The underside of a drone's right outer wing needs a skin that holds its shape under 0.9 kPa. Tubes carry the bending, and light foam is poured in behind. Rain and grass will reach it.

Measure x back from the root's nose and y outboard from the aircraft's middle. At y = 680.3 the chord is 420 mm. At y = 1,716 it is 294 mm, with the nose 74 mm further back and the underside 30 mm higher. Depths below the chord are 1.6, 2.9, 3.5 and 3.8 % at 1.25, 5, 10 and 18 %. From 28 % the face runs straight, at 2.6° to the chord, and ends 1 mm below it at the trailing edge. The upper skin meets it on the chord line.

From y = 908 outwards an aileron replaces the rear. The web ahead of it meets the underside from x = 327 at y = 908 to x = 311 at the tip. A flush servo cover, 72 × 64 mm with 3.5 mm corners, is centred on x = 227, y = 1,048, its long side along the chord. We make 120 a year.

With foam behind it and tubes taking the bending, this skin mainly has to hold its shape. A 0.7 mm wall of vacuum-formed ABS does that, and one tool gives the whole panel.

The surface is ruled between the root and tip sections. Behind 28 % of the chord it is a true plane, so it lies flat for routing and gives the servo cover a flat face to be flush with. At the nose it stops 0.2 mm short of the chord line, which leaves a narrow seam to fill.

From y = 908 the rear is cut away along the aileron's web, and the cut is square to the skin. Inboard of that the skin keeps its full chord and closes the trailing edge with the upper skin. The servo opening is 73 × 65 mm with 4 mm corners, so the cover has 0.5 mm of clearance all round.

CAD program (FreeCAD, mm):

```python
"""Outer lower skin right.
Here x runs forward from the root's nose and y to the left, so this wing lies at negative x and y; z is up, with the root's underside at 518."""

import math
import FreeCAD as App
import Part
from FreeCAD import Vector

FOIL_SKIN = 0.7
EDGE = 1.0
WING_PARTING = 0.2
INCIDENCE = 2.6
WING_TOP_ANGLE = 11.5
WING_BOTTOM = (((1.25, 1.6), (5, 2.9), (10, 3.5), (18, 3.8)), 28, INCIDENCE)  # flat and level behind the nose
HALF_SPAN, SPLIT_Y, TIP_Y, SEAM = 1800, 680, 1716, 0.3
ROOT_CHORD, TIP_CHORD, WING_Z, TIP_SETBACK, TIP_RISE = 420, 294, 518, 74, 30
AILERON_Y, AILERON_CHORDS, AILERON_HORN_Y = 908, (76, 52), 1070
HINGE_DEPTH = 4.5
HINGE_GAP = 1.2
LINK = 92
COVER = (72, 64, 1.7)
COVER_MIDDLE = (10, -20)
COVER_FACE = 11.8


def sin(degrees):
    return math.sin(math.radians(degrees))


def cos(degrees):
    return math.cos(math.radians(degrees))


def tan(degrees):
    return math.tan(math.radians(degrees))


def spline(points, tangents, parameters):
    """The cubic spline through points at the given parameters, with the given derivatives at its two ends."""
    count = len(points)
    gaps = [b - a for a, b in zip(parameters, parameters[1:])]
    chords = [(b - a) * (1 / gap) for a, b, gap in zip(points, points[1:], gaps)]
    slopes = [tangents[0], *chords[1:], tangents[1]]
    for _ in range(60):  # the error at least halves each time
        for i in range(1, count - 1):
            before, after = gaps[i - 1], gaps[i]
            slopes[i] = ((chords[i - 1] * 3 - slopes[i - 1]) * after + (chords[i] * 3 - slopes[i + 1]) * before) * (0.5 / (before + after))
    poles = [points[0], points[0] + slopes[0] * (gaps[0] / 3)]
    for i in range(1, count - 1):
        before, after = gaps[i - 1], gaps[i]
        poles.append(points[i] + (slopes[i] * (before + after) + (slopes[i + 1] - chords[i] * 3) * before) * (1 / 3))
    poles += [points[-1] - slopes[-1] * (gaps[-1] / 3), points[-1]]
    curve = Part.BSplineCurve()
    curve.buildFromPolesMultsKnots(poles, [4] + [1] * (count - 2) + [4], parameters, False, 3)
    return curve


def foil_side(side, chord, inset):
    """One side of an aerofoil, x aft and y outward: its curve from the nose, and the straight run to the end."""
    table, straight, angle = side
    slope = tan(angle)
    height = lambda u: EDGE + (chord - u) * slope
    stations = [0, *(s / 100 for s, _ in table), straight / 100]
    points = [Vector(0, 0, 0), *(Vector(s * chord / 100, h * chord / 100, 0) for s, h in table), Vector(stations[-1] * chord, height(stations[-1] * chord), 0)]
    roots = [s ** 0.5 for s in stations]
    curve = spline(points, [Vector(0, points[1].y / roots[1], 0), Vector(1, -slope, 0) * (2 * roots[-1] * chord)], roots)
    runs = [0.12 * k / 18 + 0.88 * (k / 18) ** 2.2 for k in range(19)]
    length = curve.length()
    points, tangents = [], []
    for r in runs:
        point, tangent = curve.getD1(curve.parameterAtDistance(r * length, 0))
        tangent = tangent * (1 / tangent.Length)
        points.append(point + tangent.cross(Vector(0, 0, 1)) * inset)
        tangents.append(tangent * length)
    curve = spline(points, [tangents[0], tangents[-1]], runs)
    return curve, (points[-1], Vector(chord, height(chord) - inset * math.hypot(1, slope), 0))


def foil_skin(side, chord):
    """The edges of a skin's section; the upper and lower skins part at the chord."""
    (outer, outer_run), (inner, inner_run) = (foil_side(side, chord, inset) for inset in (0, FOIL_SKIN))
    outer_start, inner_start = (curve.parameterAtDistance(WING_PARTING, 0) for curve in (outer, inner))
    return [
        outer.toShape(outer_start, outer.LastParameter),
        Part.makeLine(*outer_run),
        Part.makeLine(outer_run[1], inner_run[1]),
        Part.makeLine(*inner_run),
        inner.toShape(inner_start, inner.LastParameter),
        Part.makeLine(inner.value(inner_start), outer.value(outer_start)),
    ]


def wing_station(y):
    """The plane of the wing's section at y (origin at the nose, x aft, y up) and its chord."""
    out = max(y - SPLIT_Y, 0) / (TIP_Y - SPLIT_Y)
    chord = ROOT_CHORD + (TIP_CHORD - ROOT_CHORD) * out
    nose = Vector(-TIP_SETBACK * out, y, WING_Z + TIP_RISE * out + chord * sin(INCIDENCE) + EDGE * cos(INCIDENCE))
    aft, up = Vector(-cos(INCIDENCE), 0, -sin(INCIDENCE)), Vector(-sin(INCIDENCE), 0, cos(INCIDENCE))
    return App.Placement(nose, App.Rotation(aft, up, Vector(0, 1, 0), "ZXY")), chord


def wing_lower_skin(y0, y1):
    """Ruled between its two ends; the straight runs are true planes."""
    turn = App.Placement(Vector(0, 0, 0), App.Rotation(Vector(1, 0, 0), 180))
    ends = []
    for plane, chord in map(wing_station, (y0, y1)):
        matrix = (plane * turn).toMatrix()
        ends.append([edge.transformed(matrix, True) for edge in foil_skin(WING_BOTTOM, chord)])
    faces = [Part.Face(Part.Wire(end)) for end in ends]
    for a, b in zip(*ends):
        if isinstance(a.Curve, Part.Line) and a.Length > 2 * FOIL_SKIN:
            a0, a1 = (a.valueAt(u) for u in (a.FirstParameter, a.LastParameter))
            b0, b1 = (b.valueAt(u) for u in (b.FirstParameter, b.LastParameter))
            faces.append(Part.Face(Part.makePolygon([a0, a1, b1, b0, a0])))
        else:
            faces.append(Part.makeRuledSurface(a, b))
    shell = Part.makeShell(faces)
    shell.sewShape()
    return Part.makeSolid(shell)


def aileron_frame():
    """The aileron's frame lies on the hinge line at the horn: x forward, y along the hinge, z out of the unbroken face. Also gives its span along y."""
    noses, tails = [], []
    for y, own in zip((AILERON_Y, TIP_Y), AILERON_CHORDS):
        plane, chord = wing_station(y)
        noses.append(plane.multVec(Vector(chord - own, EDGE + own * tan(WING_TOP_ANGLE), 0)))
        tails.append(plane.multVec(Vector(chord, EDGE, 0)))
    along = (noses[1] - noses[0]).normalize()
    up = along.cross(tails[0] - noses[0]).normalize()
    horn_at = (AILERON_HORN_Y - AILERON_Y) / (TIP_Y - AILERON_Y)
    origin = noses[0] + (noses[1] - noses[0]) * horn_at - up * HINGE_DEPTH
    frame = App.Placement(origin, App.Rotation(along.cross(up), along, up, "ZXY"))
    return frame, [(nose - origin).dot(along) for nose in noses]


AILERON, AILERON_SPAN = aileron_frame()
UNDERSIDE = Vector(0, TIP_RISE / (TIP_Y - SPLIT_Y), -1).normalize()  # the outward normal of the wing's flat underside


def under_point(x, y):
    """The point of the wing's flat underside at x and y in the aileron's frame."""
    point = AILERON.multVec(Vector(x, y, 0))
    way = AILERON.Rotation.multVec(Vector(0, 0, 1))
    return point + way * ((Vector(0, SPLIT_Y, WING_Z) - point).dot(UNDERSIDE) / way.dot(UNDERSIDE))


def servo_place():
    """Where the aileron's servo lies: z along its shaft, y out through its cover, which is flush with the skin."""
    hinge = AILERON.Rotation.multVec(Vector(0, 1, 0))
    skin = under_point(LINK + COVER_MIDDLE[0], COVER_MIDDLE[1])
    out = (UNDERSIDE - hinge * UNDERSIDE.dot(hinge)).normalize()
    drop, forward = (skin - AILERON.Base).dot(out) - COVER_FACE, out.cross(hinge)
    origin = AILERON.Base + out * drop + forward * math.sqrt(LINK ** 2 - drop ** 2)
    return App.Placement(origin, App.Rotation(forward, out, hinge, "ZXY"))


def bay_opening(servo):
    """The cut-out of a skin for a servo's cover."""
    length, width, depth = COVER[0] + 1, COVER[1] + 1, 10
    corner = Vector(COVER_MIDDLE[0] - length / 2, COVER_FACE - depth / 2, COVER_MIDDLE[1] - width / 2)
    opening = Part.makeBox(length, depth, width, corner)
    opening = opening.makeFillet(4, [e for e in opening.Edges if abs(e.Length - depth) < 1e-6])
    return opening.transformed(servo.toMatrix())


def aileron_bay():
    """All that lies behind the aileron's fixed face; the skin is cut square."""
    a, b = (under_point(HINGE_GAP, y) for y in AILERON_SPAN)
    face_x = lambda y: a.x + (b.x - a.x) * (y - a.y) / (b.y - a.y)
    corners = [(-2000, AILERON_Y), (face_x(AILERON_Y), AILERON_Y), (face_x(HALF_SPAN), HALF_SPAN), (-2000, HALF_SPAN), (-2000, AILERON_Y)]
    outline = Part.makePolygon([Vector(x, y, 500) for x, y in corners])
    return Part.Face(outline).extrude(Vector(0, 0, 400))


def make_outer_lower_skin_left():
    skin = wing_lower_skin(SPLIT_Y + SEAM, TIP_Y)
    skin = skin.cut(aileron_bay())
    return skin.cut(bay_opening(servo_place()))


part = make_outer_lower_skin_left()

result = part.mirror(Vector(0, 0, 0), Vector(0, 1, 0))
Part.show(result)
```
